- Sits on each end of a stator stack, keeps the coils off the steel and holds them in place while they are wound.
- Datum: the stack's end face and the shaft's axis.
- Stack: twelve teeth 11 mm wide, from shoes ending at radius 41 to a yoke starting at 52.5; shoes 18 wide; bore 79.2. Four 3 mm holes at radius 56, 90° apart, each behind a tooth.
- Each slot is lined with insulating film 0.25 thick, which lies on the steel and stands 1.5 out of the stack at both ends.
- Coils lie between 41.4 and 52.1 from the axis and build up to 7 mm thick over the ends. Their wire ends rise from the rear end, away from the stack.
- The wound stator slides into its frame past a pin that reaches in to radius 58.2.
- In front, a steel plate stands 14.6 from the stack, and the tips of its three screws 13.5, at radius 43. Behind, a wiring ring rests 11 from it.
- Hot winding, 200 V class, varnished.
- 40,000 a year, the same piece at both ends.

The piece is twelve half bobbins on a ring, moulded at once in flame-retardant PBT with 30% glass. It parts at the face on the stack, and all bobbins draw the same way.

- Each saddle is 10.9 mm wide, a little under the tooth, so that the slots' film passes beside it and covers the tooth's edges, and 3 mm high, with 1.2 mm rounds so that the wire bends without a sharp edge.
- Cheeks 11 mm high hold the coil on both sides. Saddle and winding reach 10 mm, so the wire stays below their tops, and the rear wiring ring has a flat rest.
- Outer cheeks are 22 mm wide, which leaves 6 mm between neighbours.
- The ring is 2 mm thick and 116 mm across, which clears the frame's pin by 0.2 mm.
- Four tapered pegs, 2.5 mm long, find the stack's holes. Their pattern still fits when the piece is turned over.

CAD program (CadQuery, mm):

```python
"""End insulator."""

import math

import cadquery as cq

TEETH = 12
TOOTH_W = 11
SHOE_W = 18
SHOE_BACK = 41
YOKE = 52.5
TOOTH_PITCH = 360 / TEETH
PEG_CIRCLE_R, PEG_HOLE, PEG_ANGLE = 56, 3, TOOTH_PITCH
INSULATOR_D, INSULATOR_T, SADDLE_H, CHEEK_H = 116, 2, 3, 11

bar, inner, outer = TOOTH_W - 0.1, SHOE_BACK - 0.05, YOKE + 0.05

# the ring on the yoke
corner_r = outer / math.cos(math.radians(TOOTH_PITCH / 2))
corner_angles = [math.radians((i + 0.5) * TOOTH_PITCH) for i in range(TEETH)]
insulator = (
    cq.Workplane("XY")
    .circle(INSULATOR_D / 2)
    .polyline([(corner_r * math.cos(a), corner_r * math.sin(a)) for a in corner_angles])
    .close()
    .extrude(INSULATOR_T)
)

# a saddle for the coil, between two cheeks
bobbin = (
    cq.Workplane("YZ")
    .workplane(offset=inner - 0.5)
    .center(0, SADDLE_H / 2)
    .rect(bar, SADDLE_H)
    .extrude(outer - inner + 1)
    .edges("|X and >Z")
    .fillet(1.2)
)
for start, thick, width in ((inner - 1.3, 1.3, SHOE_W - 1), (outer + 0.1, 1.5, SHOE_W + 4)):
    cheek = (
        cq.Workplane("XY", origin=(start + thick / 2, 0, 0))
        .placeSketch(cq.Sketch().rect(thick, width).vertices().fillet(0.4))
        .extrude(CHEEK_H, taper=0.8)
    )
    bobbin = bobbin.union(cheek)

for i in range(TEETH):
    insulator = insulator.union(bobbin.rotate((0, 0, 0), (0, 0, 1), i * TOOTH_PITCH))

peg = cq.Solid.makeCone(PEG_HOLE / 2 - 0.2, PEG_HOLE / 2 - 0.1, 2.5, pnt=cq.Vector(0, 0, -2.5))
pegs = (
    cq.Workplane("XY")
    .polarArray(PEG_CIRCLE_R, PEG_ANGLE, 360, 4)
    .eachpoint(lambda loc: peg.moved(loc))
)

result = insulator.union(pegs)
```
